A gearmotor is lowered into a machine base through a window in the rear wall, and this panel closes the window round the motor. Measured from the base's centre line and the wall's foot, the window runs from x = −197 to +30 mm and from 36 mm up to the wall's open top edge. A sloping cover begins at 190 mm. The motor is 156 mm in diameter, with its axis at x = −99.5, height 124; its fan end tapers to 140 mm over the last 8 mm, stands 3 mm out of the wall's rear face and must draw air freely from outside. The wall has M5 threads at x = −207 and +39, heights 29 and 178. An earth stud at x = +85 must stay reachable. The panel carries no load, sits in powder dust and comes off for service. 200 are needed a year.

The panel only has to cover a gap, so 1.5 mm DC01 sheet is enough. It is laser cut, stays flat and is powder coated. Its outline runs from x = −216 to +48 and from 20 to 190 mm high. That laps the window by 19 mm on the left, 18 on the right and 16 below, and stops where the sloping cover begins.

A 162 mm port on the motor's axis would clear the full 156 mm by 3 mm all round, should a longer motor stand out through it. This motor's tapered end leaves 8 to 9.5 mm at the panel. The motor's end stands 1.5 mm proud of the panel, so the fan breathes from outside. The port would reach a height of 205 mm, above the panel's edge, so it opens at the top in a mouth about 94 mm wide.

Four 5.5 mm holes match the wall's M5 threads. Coated all over, the panel would have no sure earth, though it sits beside a mains motor and in powder dust. So the coating is masked 12 mm across round each hole on the outer face, and the 9.5 mm heads of the button screws seat on bare steel. The wall's designer is asked to plug its four M5 threads while the wall is coated, so that they stay bare and the screws earth the panel each time it is put back. A bare ring about 1.25 mm wide shows round each head. The right edge stays 37 mm short of the earth stud's centre.

The model, in FreeCAD:

```python
"""Motor panel."""

import FreeCAD as App
import Part
from FreeCAD import Vector

PLINTH_H = 80
BASE_H = 190
COVER_T = 1.5
MOTOR_PORT = 162
MOTOR_PANEL, MOTOR_PANEL_SCREWS = (-216, 48, 20), [(x, z) for x in (-207, 39) for z in (29, 178)]
DRIVE_Z = 154
WORM_OFFSET = 50
WORM_HALF = 43.5
CHEEK_X = 36
CHEEK_T = 20
REDUCER_X = -(CHEEK_X + CHEEK_T + WORM_HALF)
CLEAR = {3: 3.4, 4: 4.5, 5: 5.5, 6: 6.6, 8: 9, 10: 11, 12: 13.5, 16: 17.5}


def drill(shape, points, d, start, end):
    """Cuts holes along Y at the points (x, z), from start to end."""
    # The cylinders' seams face up, where the motor port is open
    turn = App.Rotation(Vector(0, 0, 1), Vector(1, 0, 0), Vector(0, 1, 0), "ZXY")
    holes = []
    for x, z in points:
        hole = Part.makeCylinder(d / 2, end - start + 2)
        hole.Placement = App.Placement(Vector(x, start - 1, z), turn)
        holes.append(hole)
    return shape.cut(holes)


left, right, foot = MOTOR_PANEL
panel = Part.makeBox(right - left, COVER_T, BASE_H - foot, Vector(left, 0, foot))
panel = panel.makeFillet(3, [e for e in panel.Edges if abs(e.Length - COVER_T) < 1e-6])
panel = drill(panel, [(REDUCER_X, DRIVE_Z + WORM_OFFSET - PLINTH_H)], MOTOR_PORT, 0, COVER_T)
panel = drill(panel, MOTOR_PANEL_SCREWS, CLEAR[5], 0, COVER_T)  # masked 12 across on the outer face: the screws earth the panel

result = panel
Part.show(result)
```
